Where its lead leaves the case, a model servo needs a seal that keeps out dripping water and stops the case edge from cutting the wires. The lead is a flat ribbon of three cores, each 1.1 mm thick at 1.12 mm pitch, centred 1.65 mm above a flat cover; the opening is a notch in a 0.85 mm wall, 5.2 mm wide at that cover and 3.3 mm high, which the cover closes from below. Inside, there is 4.3 mm of height above the cover and about 2.7 mm of depth before the circuit board; 50,000 a year.

Sealing comes from squeeze, so the neck is 0.45 mm larger than the notch both ways: 5.65 × 3.75 mm. Closing the cover compresses the rubber above and below the cores from 3.75 − 1.0 = 2.75 mm to 3.3 − 1.1 = 2.2 mm, a fifth, and that also grips the lead.

A flange on each side, 0.9 mm thick, keeps the grommet in the wall. The flanges stand 0.8 mm past the notch at the sides and top and end flush at the bottom, where the cover lies. The neck is 0.95 mm long, which leaves 0.1 mm over the wall.

Three 1.0 mm holes at the ribbon's pitch, joined by a narrow slot for its webs, are a little tight on the 1.1 mm cores. I use NBR, which stands grease, and compression mould it with its flat underside on the parting; a slide forms the holes.

The part in build123d (millimetres):

```python
"""Grommet."""

from build123d import *

WALL = 0.85
Z_LOW_SEAM = 2.3
FIT = 0.1
Z_BOARD = 4.5
CORE_D = 1.1
CORE_PITCH = 1.12
Z_LEAD = Z_BOARD - CORE_D / 2
GROMMET_W, GROMMET_H, GROMMET_RIM, GROMMET_FLANGE = 5.2, 3.3, 0.8, 0.9
GROMMET_SQUEEZE, GROMMET_HOLE_D = 0.45, 1  # about a fifth of the rubber round the cores


def grommet_slot():
    with BuildSketch(mode=Mode.PRIVATE) as slot:
        with Locations((0, Z_LEAD - Z_LOW_SEAM)):
            Rectangle(2 * CORE_PITCH, GROMMET_HOLE_D / 2)  # the ribbon's webs
            with GridLocations(CORE_PITCH, 1, 3, 1):
                Circle(GROMMET_HOLE_D / 2)
    return slot.sketch


neck = (WALL + FIT) / 2
with BuildPart() as grommet:
    with BuildSketch(Plane.YZ):  # the neck is squeezed in the case's notch, and grips the lead
        Rectangle(GROMMET_W + GROMMET_SQUEEZE, GROMMET_H + GROMMET_SQUEEZE, align=(Align.CENTER, Align.MIN))
    extrude(amount=neck, both=True)
    with BuildSketch(Plane.YZ.offset(neck), Plane.YZ.offset(-neck - GROMMET_FLANGE)) as flanges:
        Rectangle(GROMMET_W + 2 * GROMMET_RIM, GROMMET_H + GROMMET_RIM, align=(Align.CENTER, Align.MIN))
        fillet(flanges.vertices().group_by(Axis.Y)[-1], GROMMET_RIM)
    extrude(amount=GROMMET_FLANGE)
    with BuildSketch(Plane.YZ):
        add(grommet_slot())
    extrude(amount=neck + GROMMET_FLANGE, both=True, mode=Mode.SUBTRACT)

result = grommet.part
```
